The pilot of an underwater vehicle steers by a small fixed camera at the front edge of the deck. It should look 12° downward. Design the support between camera and deck.

The camera's housing is a stainless steel cylinder, 60 mm in diameter, about 1 kg. Datum: the point on its axis where the strap's middle sits, 42.7 mm above the deck. The strap, of the same steel, is 12 mm wide and passes over the housing. Its ears end 5.5 mm below the axis, measured square to it, and take M4 screws at 40 mm to each side.

The deck is 20 mm plastic. It has M5 clearance holes at 26 mm to each side of the centreline, 8 mm aft of the datum, and screws come up from below. Besides the weight, allow 30 N for knocks. The aim need not be adjustable. Sea water; avoid any metal contact with the housing but the strap's. 20 a year.

Since the aim is fixed, the angle can be cut into the part. The saddle is square to the camera, and its foot is milled off at 12°; standing on a level deck, it dips the view with no joint to slip.

Acetal keeps its size in water, takes threads, and separates the steel housing from everything but its strap, which is of the same steel and so sets up no galvanic couple. The profile is milled from plate, 16 mm thick, a little wider than the strap.

The block is 92 mm wide with a round seat of 30 mm radius. Its top faces lie 6 mm below the axis, 0.5 mm under the strap's ears, so the M4 screws clamp the housing before the ears touch.

The foot screws enter where there is depth: at 26 mm from the middle about 29 mm of material stands under the seat, against 13.7 mm at the centre. That holds 12 mm of M5 thread, ample for 30 N.

The part in FreeCAD (millimetres):

```python
"""Nav saddle."""

import FreeCAD as App
import Part
from FreeCAD import Vector

SIDES = (1, -1)
AFT, UP, DOWN = Vector(0, 1, 0), Vector(0, 0, 1), Vector(0, -1, 0)
PITCH = {4: 0.7, 5: 0.8}
CLAMP_GAP = 0.5  # left under a strap's ears, so that its screws squeeze the housing
PLATE = 20
DECK_Z = 282
DECK_TOP = DECK_Z + PLATE
LIGHT_SADDLE_T = 16
CAN_D = 60
NAV_AT, NAV_DIP, NAV_CLAMP_Z, NAV_SCREW_X = Vector(0, -403, 338), 12, -32, 26

# The strap over the camera housing, drawn down toward -y onto the saddle
STRAP_T, STRAP_SCREW, STRAP_LEG = 1.5, 4, 2
BEND = STRAP_T + 0.5
DROP = STRAP_LEG + BEND + STRAP_T
SEAT = DROP + CLAMP_GAP
SPAN = CAN_D / 2 + STRAP_T + BEND + STRAP_SCREW + 2.5
HALF = SPAN + STRAP_SCREW + 2

NAV = App.Placement(NAV_AT, App.Rotation(Vector(1, 0, 0), 90 + NAV_DIP))
CAMERA_CLAMP = NAV * App.Placement(Vector(0, 0, NAV_CLAMP_Z), App.Rotation())
TO_SADDLE = CAMERA_CLAMP.inverse()


def tapped_hole(d, depth, mouth, direction):
    """A blind tapped hole is drilled three pitches deeper than its thread."""
    thread = Part.makeCylinder(d / 2, depth, mouth, direction)
    drilled = Part.makeCylinder(round(d - PITCH[d], 1) / 2, depth + 3 * PITCH[d], mouth, direction)
    return thread.fuse(drilled)


def nav_saddle_blank():
    """A block with the seat for the housing and tapped holes for the strap screws."""
    bottom = DECK_TOP - CAMERA_CLAMP.Base.z - 4
    block = Part.makeBox(2 * HALF, -SEAT - bottom, LIGHT_SADDLE_T,
                         Vector(-HALF, bottom, -LIGHT_SADDLE_T / 2))
    corners = [e for e in block.Edges
               if abs(e.CenterOfMass.x) > HALF - 0.01 and e.CenterOfMass.y > -SEAT - 0.01]
    block = block.makeFillet(2, corners)
    housing = Part.makeCylinder(CAN_D / 2, LIGHT_SADDLE_T + 2, Vector(0, 0, -LIGHT_SADDLE_T / 2 - 1))
    holes = [tapped_hole(STRAP_SCREW, 3 * STRAP_SCREW, Vector(s * SPAN, -SEAT, 0), DOWN) for s in SIDES]
    return block.cut(housing).cut(holes)


# the sloping foot dips the camera
deck = Part.makeBox(120, 80, PLATE, Vector(-60, CAMERA_CLAMP.Base.y - 40, DECK_Z))
block = nav_saddle_blank().cut(deck.transformed(TO_SADDLE.toMatrix()))

foot_holes = [
    tapped_hole(5, 12,
                TO_SADDLE.multVec(Vector(s * NAV_SCREW_X, CAMERA_CLAMP.Base.y + 8, DECK_TOP)),
                TO_SADDLE.Rotation.multVec(UP))
    for s in SIDES
]

result = block.cut(foot_holes)
Part.show(result)
```
